The door of a moulded foam cabinet hangs on two lift-off hinges, 414 mm apart in height. Door and cabinet are both rigid polyurethane of about 0.3 g/cm³, far too soft for hinge screws. Your part is cast into the foam behind each hinge leaf, flush with the leaf's seat, and takes its screws.

The leaf is 40 mm high and has two M4 screws, one 10 mm above and one 10 mm below its middle, that reach 10 mm into your part. The door weighs about 10 kg, with its centre 400 mm from the hinge line, so each hinge sees some 100 N of pull straight out and may carry the full 100 N of weight. Foam 45 mm deep is available, and 12 mm to either side of the screws' line. Liquid foam must not get into the threads. 2400 a year.

The anchor has to spread two screws' load over a lot of foam and must not pull out. A plain block does this: aluminium 6061 flat bar of 20 × 40 mm, sawn to 30 mm, drilled, tapped and tumbled. It is as high as the hinge leaf.

Friction on smooth sides is no hold, so an 8 mm hole runs across the block, 20 mm below its face. The foam flows through and locks it against the 100 N pull. Under the weight the block bears on its 20 × 30 mm end: 100 / 600 = 0.17 MPa.

The two M4 threads are 13 mm deep for screws that reach 10 mm. They are blind, and the cross hole passes midway between them with more than 4 mm of metal to either side, so foam can't enter from behind. Each thread has a small countersink, 5.5 mm wide, to start the screw.

The part in OpenSCAD (millimetres):

```openscad
// Hinge anchor, drawn lying on its back: its height in the cabinet runs along y, and the face under the leaf is at z = 0.

$fn = 96;

CORE_HOLE = [[4, 3.3], [5, 4.2], [6, 5], [8, 6.8], [10, 8.5]];
TAPS = [[4, 13], [5, 13], [6, 13], [8, 20]];  // depth of blind threads
HINGE_L = 40;
HINGE_HOLES = [-10, 10];
// moulded-in block behind each leaf
ANCHOR = [20, HINGE_L, 30];
ANCHOR_KEY = 8;
ANCHOR_KEY_AT = 20;
ANCHOR_MOUTH = 5.5;
eps = 0.01;

// A blind thread under the origin, with its deeper core hole.
module tapped(d) {
    core = lookup(d, CORE_HOLE) / 2;
    depth = lookup(d, TAPS);
    end = -depth - d / 2;
    rotate_extrude()
        polygon([
            [0, end - 0.6 * core],
            [0.01, end - 0.6 * core],
            [core, end],
            [core, -depth],
            [d / 2, -depth],
            [d / 2, eps],
            [0, eps]
        ]);
}

// A 90 degree countersink, d wide at the origin.
module countersink(d) {
    translate([0, 0, -d / 2])
        cylinder(h = d / 2 + eps, r1 = 0, r2 = d / 2 + eps);
}

module anchor_blank() {
    difference() {
        translate([0, 0, -ANCHOR[2] / 2])
            cube(ANCHOR, center = true);
        translate([0, 0, -ANCHOR_KEY_AT])  // the polyurethane runs through it
            rotate([0, 90, 0])
                cylinder(h = ANCHOR[0] + 2 * eps, d = ANCHOR_KEY, center = true);
    }
}

module anchor() {
    difference() {
        anchor_blank();
        for (y = HINGE_HOLES)
            translate([0, y, 0]) {
                tapped(4);
                countersink(ANCHOR_MOUTH);
            }
    }
}

anchor();
```
